- Underside of a heated lid over steaming rice. It joins the outer shell, the metal inner lid and the hinge arms; a mains heating mat lies in the cavity above.
- Datum: x from the middle, y rearward, z up; lid shut, shell's lower edge at z 483.
- Inner lid: mouth x ±137, y −95 to 252; rim's top at z 490, with M3 studs at (±146; −58, 71, 200), (±55, −104), (±70, 261), (30, 261). A sponge on it wants 2 mm.
- Steel hinge arms rest on the side studs' places at z 495.5.
- Fixed hinge posts, 4 thick, at x ±155, y 270 to 289; the lid turns 92° about y 283, z 503.
- Shell: screw bosses end at z 537, at (±80, −118) and (±80, 275). Its back is cut out to x ±163 and up to z 516, with an arch 38 wide up to z 538 round the cable; this part fills the cut.
- A 6.5 mm cable leaves behind at x 0, z 527.
- A 10 × 3 magnet at (42, −175), down to z 481.5.
- A washable gasket on the inner lid's edge must be easy to grip. It reaches 27 mm out from the mouth all round, so its front edge is at y −122.
- 85 °C; 30 N lift at the front. 2,000 a year.

One moulding replaces a bracket for each neighbour. PC-ABS keeps its shape at 85 °C, and the V0 grade is there because of the mat.

A 2.5 mm plate carries a recess whose roof is at z 492, the sponge's 2 mm above the inner lid. At each stud a solid column runs from z 490 to 495.5. Inner lid and nuts clamp these columns, through the arms or through washers, so the nuts don't bend the roof. Their holes are 4.2 mm; the 0.6 mm all round allows for shrinkage between studs up to 390 mm apart.

The shell's screws lie in four closed wells that rise from the recess. They are reached from below, and the fitted gasket hides them. A pocket at the front lets fingers get behind the gasket. Its rear edge meets the roof at y −114.3, 7.7 mm past the gasket's front edge, so a fingertip has over 7 mm to pull on; with that edge at −121.3 it would have only 0.7 mm.

The slots for the posts run 23 mm, from y 269 out through the rear wall, since the lid swings round the posts. The magnet sits in a shallow bump under the front. The cable's hole lies across the mould's pull and is drilled, which saves a slide.

The part in build123d (millimetres):

```python
"""Lid frame."""

from functools import cache
from math import radians, sin, sqrt, tan
from build123d import *

WALL = 3
THIN_WALL = 2.5
THIN_CORNER = 1.2
SHUT_OFF = 4
HALF_WIDTH = 180
SEAM_GAP = 0.3
CROWN = 700
FRONT_CORNER = 52
RIM_BACK = 296
BUSHING_HOLE = 12
LID_Z, LID_TOP, LID_FRONT, LID_CORNER, LID_EDGE, LID_DRAFT = 483, 555, -203, 24, 19, 1.5
LID_BREAK, LID_SLOPE, LID_SHOULDER, FACET_Z, FACET_LEAN = -113, 28, 42, 497, 0.5
NOSE = [(0, -212), (74, -208), (125, -166)]
LID_CROWN = Plane((0, LID_BREAK, LID_TOP), (1, 0, 0), (0, 0.013, 1))  # the top falls a little to the rear
LID_CUT_HALF, LID_CUT_Z, ARCH_Z, ARCH_R, FRAME_BACK = 163, 516, 527, 15, 292
HINGE_X = 155
HINGE_Z = 503
POST_T = 4
ARM_Z = 495.5
RECESS_Z = 492
PAN_Z = 489
PAN_T = 1
PAN_MOUTH = (-137, 137, -95, 252)
PAN_CORNER = 34
PAN_STUDS, LID_EARTH = [(side * 146, y) for side in (-1, 1) for y in (-58, 71, 200)], (30, 261)
PAN_END_STUDS = [(side * x, y) for side in (-1, 1) for x, y in ((55, -104), (70, 261))]
PAN_FIXINGS = [*PAN_STUDS, *PAN_END_STUDS, LID_EARTH]
PAN_BOSS = 8
PAN_HOLE = 4.2
LID_SCREWS, LID_SCREW_Z = [(side * 80, y) for side in (-1, 1) for y in (-118, 275)], 537  # in blind wells beside the inner lid, which the gasket covers
LID_MAGNET = (42, -175)
M3, M4, M5, M6 = 3, 4, 5, 6
CLEAR = {M3: 3.4, M4: 4.5, M5: 5.5, M6: 6.6}
SIDES = (-1, 1)
HOLLOW = 1


def profile(*corners):
    """A face through the corners (a, b) or (a, b, radius)."""
    points, marks = [Vector(*c[:2]) for c in corners], []
    for k, (corner, point) in enumerate(zip(corners, points)):
        back, ahead = (points[k - 1] - point).normalized(), (points[(k + 1) % len(points)] - point).normalized()
        if len(corner) < 3 or corner[2] <= 0:
            marks.append([point])
            continue
        half, r = radians(back.get_angle(ahead)) / 2, corner[2]
        marks.append([point + back * r / tan(half), point + (back + ahead).normalized() * (r / sin(half) - r), point + ahead * r / tan(half)])
    edges = []
    for mark, following in zip(marks, marks[1:] + marks[:1]):
        if len(mark) == 3:
            edges.append(Edge.make_three_point_arc(*mark))
        if (following[0] - mark[-1]).length > 1e-6:
            edges.append(Edge.make_line(mark[-1], following[0]))
    return Face(Wire(edges))


def both_sides(*corners):
    """The corners of a right half, followed by those of its mirror image."""
    return [*corners, *((-c[0], *c[1:]) for c in reversed(corners) if c[0])]


def grown(corners, by):
    """Anticlockwise corners, with every side moved outward."""
    points, moved = [Vector(*c[:2]) for c in corners], []
    for k, (corner, point) in enumerate(zip(corners, points)):
        a, b = (point - points[k - 1]).normalized(), (points[(k + 1) % len(points)] - point).normalized()
        place = point + Vector(a.Y + b.Y, -a.X - b.X) * by / (1 + a.dot(b))
        radius = len(corner) > 2 and corner[2] and max(corner[2] + (by if a.cross(b).Z > 0 else -by), 0.3)
        moved.append((place.X, place.Y, radius))
    return moved


def oblong(x0, x1, y0, y1, r=0):
    return [(x0, y0, r), (x1, y0, r), (x1, y1, r), (x0, y1, r)]


def centred(at, size, r=0):
    return oblong(at[0] - size[0] / 2, at[0] + size[0] / 2, at[1] - size[1] / 2, at[1] + size[1] / 2, r)


def crowned(half, front, r_front, rear, r_rear, inset=0):
    """A plan with a crowned front and round corners."""
    middle = Vector(0, front + CROWN)
    centre = Vector(half - r_front, middle.Y - sqrt((CROWN - r_front) ** 2 - (half - r_front) ** 2))
    ray, r, x, y, small = (centre - middle).normalized(), r_front - inset, half - inset, rear - inset, r_rear - inset
    right = [Edge.make_three_point_arc(centre + ray * r, centre + (ray + Vector(1, 0)).normalized() * r, (x, centre.Y)), Edge.make_line((x, centre.Y), (x, y - max(small, 0)))]
    if small > 0:
        right.append(Edge.make_three_point_arc((x, y - small), (x - small * (1 - sqrt(0.5)), y - small * (1 - sqrt(0.5))), (x - small, y)))
    a, b = right[0].position_at(0), right[-1].position_at(1)
    return Face(Wire([Edge.make_three_point_arc((-a.X, a.Y), (0, front + inset), a), *right, Edge.make_line(b, (-b.X, b.Y)), *(e.mirror(Plane.YZ) for e in reversed(right))]))


def lofted(*sections, on=Plane.XY):
    """A ruled solid through (face, height) pairs."""
    return Solid.make_loft([on.offset(height) * face.outer_wire() for face, height in sections], ruled=True)


def pad(corners, start, end, draft=0, on=Plane.XY):
    """The outline extruded from start to end, narrowing by the draft angle."""
    if not draft:
        return Solid.extrude(on.offset(start) * profile(*corners), on.z_dir * (end - start))
    return lofted((profile(*corners), start), (profile(*grown(corners, -abs(end - start) * tan(radians(draft)))), end), on=on)


def block(x0, x1, y0, y1, z0, z1):
    return Solid.make_box(abs(x1 - x0), abs(y1 - y0), abs(z1 - z0), Plane((min(x0, x1), min(y0, y1), min(z0, z1))))


def peg(at, d, start, end, draft=0, on=Plane.XY):
    """A round boss or hole from start to end, narrowing by the draft angle."""
    seat, length = Plane(on.from_local_coords((*at, start)), on.x_dir, on.z_dir * (1 if end > start else -1)), abs(end - start)
    return Solid.make_cone(d / 2, d / 2 - length * tan(radians(draft)), length, seat) if draft else Solid.make_cylinder(d / 2, length, seat)


def ridge(corners, width, root, crest, draft, on=Plane.XY):
    """A closed rib along an outline, narrowing from its root to its crest."""
    return pad(grown(corners, width / 2), root, crest, draft, on) - pad(grown(corners, -width / 2), root, crest, -draft, on)


def cut(*tools):
    add(list(tools), mode=Mode.SUBTRACT)


def trim(point, normal, inset=0):
    """Takes off all that lies beyond a plane."""
    split(bisect_by=Plane(Vector(point) - Vector(normal).normalized() * inset, z_dir=normal), keep=Keep.BOTTOM)


def creases(part, kind=0, angle=15):
    """The edges at which two faces meet at more than the angle: all of them, or only the hollow or the proud ones."""
    normals = {}
    for face in part.faces():
        for edge in face.edges():
            normals.setdefault(edge, []).append(face.normal_at(edge @ 0.5))
    return [edge for edge, (a, *b) in normals.items() if b and a.get_angle(b[0]) > angle and (not kind or kind * a.cross(edge % 0.5).dot(b[0]) > 0)]


Y = Vector(0, 1, 0)
SIDE = Plane.YZ  # (y, z), heights along +x
FRONT = Plane.XZ  # (x, z), heights along -y


def nose_plan(inset):
    return grown([(0, NOSE[0][1], 500), (*NOSE[1], 10), NOSE[2], (NOSE[2][0], -100), (-NOSE[2][0], -100), (-NOSE[2][0], NOSE[2][1]), (-NOSE[1][0], NOSE[1][1], 10)], -inset)


@cache
def lid_body(inset=0):
    """The lid's outside, or the room inside it."""
    foot, lean = LID_Z - inset, tan(radians(LID_DRAFT))
    plan = lambda z, shift=0: (Pos(0, shift) * crowned(HALF_WIDTH + 0.8, LID_FRONT, FRONT_CORNER, 400, 0, inset + (min(z, FACET_Z) - LID_Z) * lean), z)
    with BuildPart() as front:  # the steep facet round the front corners, and the grip
        add(lofted(plan(foot - 1), plan(FACET_Z), plan(LID_TOP + 5, (LID_TOP + 5 - FACET_Z) * FACET_LEAN)))
        add(pad(nose_plan(inset), foot - 1, LID_TOP + 5, LID_DRAFT))
    with BuildPart() as brow:  # the slope, with its full shoulders
        crest = [(-240, 380), (330, 380), (330, LID_TOP + 2 + (330 - LID_BREAK) * 0.15), (LID_BREAK, LID_TOP + 2, 90), (-240, LID_TOP + 2 - (LID_BREAK + 240) * tan(radians(LID_SLOPE)))]
        add(pad(grown(crest, -inset), -200, 200, on=SIDE))
        for side in SIDES:
            trim((side * (HALF_WIDTH + 0.3), 0, LID_Z), (side, 0, lean), inset)
        fillet([e for e in brow.edges() if e.bounding_box().min.Z > 400 and abs(e.center().X) > 100], LID_SHOULDER - inset)
    with BuildPart() as lid:
        add(pad(grown([(-HALF_WIDTH, -230), (HALF_WIDTH, -230), (HALF_WIDTH, RIM_BACK, LID_CORNER), (-HALF_WIDTH, RIM_BACK, LID_CORNER)], -inset + inset * lean), foot, LID_TOP + 5, LID_DRAFT))
        trim(LID_CROWN.origin, LID_CROWN.z_dir, inset)
        fillet([e for e in lid.edges() if e.bounding_box().min.Z > FACET_Z and e.center().Y > -220], LID_EDGE - inset)
        add(brow.part, mode=Mode.INTERSECT)
        add(front.part, mode=Mode.INTERSECT)
    return lid.part


def arch(r, foot):
    spring, lean = ARCH_Z - 7, tan(radians(SHUT_OFF))
    return both_sides((r + (spring - foot) * lean, foot), (r - (r - 1) * lean, spring + r - 1, r - 1))


def steam_gaps():
    """Shallow grooves in the frame's underside, which run on through the shell's edge."""
    gaps = [((174.5, y), (16, length)) for y, length in ((-25, 95), (88, 98), (202, 98))] + [((122, -185), (4, 22)), ((173, -141), (20, 4))]
    return [pad(centred((side * x, y), size, 1.5), LID_Z - 0.1, LID_Z + 0.8, 20) for side in SIDES for (x, y), size in gaps]


def pan_plan(by):
    return grown(oblong(*PAN_MOUTH, PAN_CORNER), by)


def lid_recess(by):
    return grown([(0, -166, 500), (166, -147, 70), (166, 281, 56), (-166, 281, 56), (-166, -147, 70)], by)


def frame_notches():
    """The slots for the hinge posts, and the steam gaps."""
    return [pad(centred((side * HINGE_X, 286), (POST_T + 4.4, 34)), LID_Z - 1, HINGE_Z + 7.5, 3) for side in SIDES] + steam_gaps()


def screw_wells(by=0):
    """The rooms in which the shell's screws lie; grown by the wall, the wells' outside."""
    return [peg(at, 7.6 + 2 * by, RECESS_Z + (1 if by else -1), LID_SCREW_Z - 2 + by, 1) for at in LID_SCREWS]


def lid_frame_moulding():
    top = LID_Z + THIN_WALL
    with BuildPart() as frame:
        add(lid_body(WALL + 0.1))
        add(block(-200, 200, -230, FRAME_BACK, LID_Z, top), mode=Mode.INTERSECT)
        add(pad(lid_recess(THIN_WALL), top, RECESS_Z + THIN_WALL, 3))
        add(pad(oblong(-55, 55, -149, -111, 8), RECESS_Z + 1, RECESS_Z + 12, 15))
        with BuildPart(mode=Mode.ADD):
            add([pad(outline, -FRAME_BACK + 3, -FRAME_BACK, on=FRONT) for outline in (both_sides((LID_CUT_HALF, top), (LID_CUT_HALF - 1, LID_CUT_Z - SEAM_GAP)), arch(ARCH_R + 3.6, LID_CUT_Z - 2))])
            trim((0, FRAME_BACK, top), (0, 1, 0.01))
            trim((0, FRAME_BACK - 2.8, top), (0, -1, 0.01))
        add(pad(centred(LID_MAGNET, (22, 16), 3), LID_Z, LID_Z - 3, 15))
        with BuildPart(mode=Mode.ADD):  # a bead runs along the front of the recess, and fades at its sides
            add(ridge(lid_recess(1.7), 2.8, LID_Z + 0.5, LID_Z - 1.6, 15))
            trim((0, -166, LID_Z - 1.4), (0, 0.017, -1))
        cut(pad(lid_recess(0), LID_Z - 0.1, RECESS_Z, 3), pad(oblong(-52, 52, -146, -114, 5), RECESS_Z - 1, RECESS_Z + 9.5, 15))  # finger pocket, which reaches behind the gasket's edge
        fillet([e for e in creases(frame.part, HOLLOW, 50) if e.center().Z > top - 0.1 and e.length > WALL], THIN_CORNER)
        add([peg(at, d, RECESS_Z + 1, z, 1) for at in PAN_FIXINGS for d, z in ((PAN_BOSS, PAN_Z + PAN_T), (11, ARM_Z))])
        cut(pad(pan_plan(2), LID_Z, RECESS_Z + 4), *(peg(at, PAN_HOLE, LID_Z, 500) for at in PAN_FIXINGS))
        cut(peg(LID_MAGNET, 10.1, top + 1, LID_Z - 1.5), *(pad(centred((LID_MAGNET[0] + side * 8, LID_MAGNET[1]), (2.6, 10), 1), top + 1, LID_Z - 0.8, 3) for side in SIDES))
        add(screw_wells(2))
        cut(*frame_notches(), *screw_wells(), *(peg(at, CLEAR[M3], RECESS_Z, LID_TOP) for at in LID_SCREWS))
    return frame.part


LID_FRAME_HOLES = [((0, FRAME_BACK, ARCH_Z), -Y, BUSHING_HOLE, 8)]
moulding = lid_frame_moulding()
holes = LID_FRAME_HOLES

with BuildPart() as part:
    add(moulding)
    for at, along, d, depth, *sink in holes:
        on = Plane(at, z_dir=along)
        cut(peg((0, 0), d, -0.5, depth, on=on), *(peg((0, 0), mouth + 1, -0.5, 1, 45, on=on) for mouth in sink))

result = part.part
```
